An upper arm rests in a padded cuff that presses on it with up to 60 N for hours. This is the cushioning layer, between a 1 mm lining on the arm's side and a 1 mm shell, 58.5 mm in inside radius, that wraps about 200 degrees. The cover outside the shell, laid flat, measures 209 mm round the arm and 144 mm along it, and is cut down to 109 mm in the middle of one long edge. Two nuts in the shell have flanges 10 mm across that stand 1 mm into the layer, 11 degrees either side of the middle and 67 mm from the straight edge. They must not be felt. Sweat and washing are normal, and 1,000 a year are needed.

The arm should feel neither the shell nor its nuts. I take 5 mm sheet of closed-cell, cross-linked polyethylene foam, about 30 kg/m³, which soaks up neither sweat nor wash water. The load spreads over about 107 × 109 mm, so the mean pressure is only about 5 kPa, which presses this foam in by a few per cent. A soft open-cell foam could sink by half.

Foam bends round the arm by itself, so it is cut flat on a steel-rule die. The outline follows the cover's, with the same low middle, but is 196 mm long instead of 209 because it lies further inside the curve.

Two 11 mm holes clear the nuts' flanges by 0.5 mm all round. The flanges stand 1 mm into the 5 mm layer, so 4 mm of space stays between them and the lining.

The part in CadQuery (millimetres):

```python
"""Cuff foam, bent as worn: z runs along the arm's axis, and the straight edge is at z = -79, so the nuts' holes, 67 from it, are at z = -12."""

from math import ceil, cos, radians, sin
import cadquery as cq

STIFFENER_T = 1
CUFF_R = 56.5
CUFF_TURN = 200
CUFF_FOAM_T = 5
CUFF_EDGE = ((20, 30, 24), (60, 61, 16), (99, 68, 13), (99, -22, 35), (64, -79, 50))  # half the pad laid flat, with corner radii
BAND_Z = -12
PAD_SCREW_ANGLE = 11
NUT_FLANGE = (10, 0.8)

t = CUFF_FOAM_T
tip = CUFF_FOAM_T  # the straight stretch at each end of the bend
r = CUFF_R - STIFFENER_T / 2  # the foam's middle line
half_turn = radians(CUFF_TURN) / 2 - tip / CUFF_R
bend = r * half_turn
half_length = bend + tip


def at(s, y):
    """The place s along the middle line from its middle, and y inward of it. It runs straight on past the bend."""
    a = min(max(s / r, -half_turn), half_turn)
    ahead = s - r * a
    return (y - r) * cos(a) + ahead * sin(a), (y - r) * sin(a) - ahead * cos(a)


def blade(edge):
    """A ruled face through the foam, along an edge of the flat blank."""
    count = ceil(edge.Length() / 4) + 3
    flat = edge.positions([k / count for k in range(count + 1)])
    rails = [
        cq.Edge.makeSpline([cq.Vector(*at(p.x, y), p.y) for p in flat], parameters=list(range(count + 1)))
        for y in (-t, t)
    ]
    return cq.Face.makeRuledSurface(*rails)


# the pad laid flat
stretch = half_length / max(x for x, _, _ in CUFF_EDGE)
half = [(x * stretch, z, radius) for x, z, radius in CUFF_EDGE]
corners = [*half[::-1], *[(-x, z, radius) for x, z, radius in half]]
blank = cq.Face.makeFromWires(cq.Wire.makePolygon([cq.Vector(x, z, 0) for x, z, _ in corners], close=True))
for x, z, radius in corners:
    corner = min(blank.Vertices(), key=lambda v: (v.Center() - cq.Vector(x, z, 0)).Length)
    blank = blank.fillet2D(radius, [corner])

# the T-nuts' flanges lie in the foam
holes = [
    cq.Edge.makeCircle(NUT_FLANGE[0] / 2 + 0.5, cq.Vector(x * r * radians(PAD_SCREW_ANGLE), BAND_Z, 0))
    for x in (-1, 1)
]

# the bent band, a little larger than the pad all round
box = blank.BoundingBox()
end = half_length + 1
solid = (
    cq.Workplane("XY", origin=(0, 0, box.ymin - 1))
    .moveTo(*at(-end, -t / 2))
    .lineTo(*at(-bend, -t / 2))
    .threePointArc(at(0, -t / 2), at(bend, -t / 2))
    .lineTo(*at(end, -t / 2))
    .lineTo(*at(end, t / 2))
    .lineTo(*at(bend, t / 2))
    .threePointArc(at(0, t / 2), at(-bend, t / 2))
    .lineTo(*at(-end, t / 2))
    .close()
    .extrude(box.ylen + 2)
    .val()
)

knives = [cq.Shell.makeShell([blade(edge) for edge in blank.Edges()]), *[blade(hole) for hole in holes]]
for knife in knives:
    solid = max(solid.split(knife).Solids(), key=lambda s: s.Volume())

result = cq.Workplane(obj=solid)
```
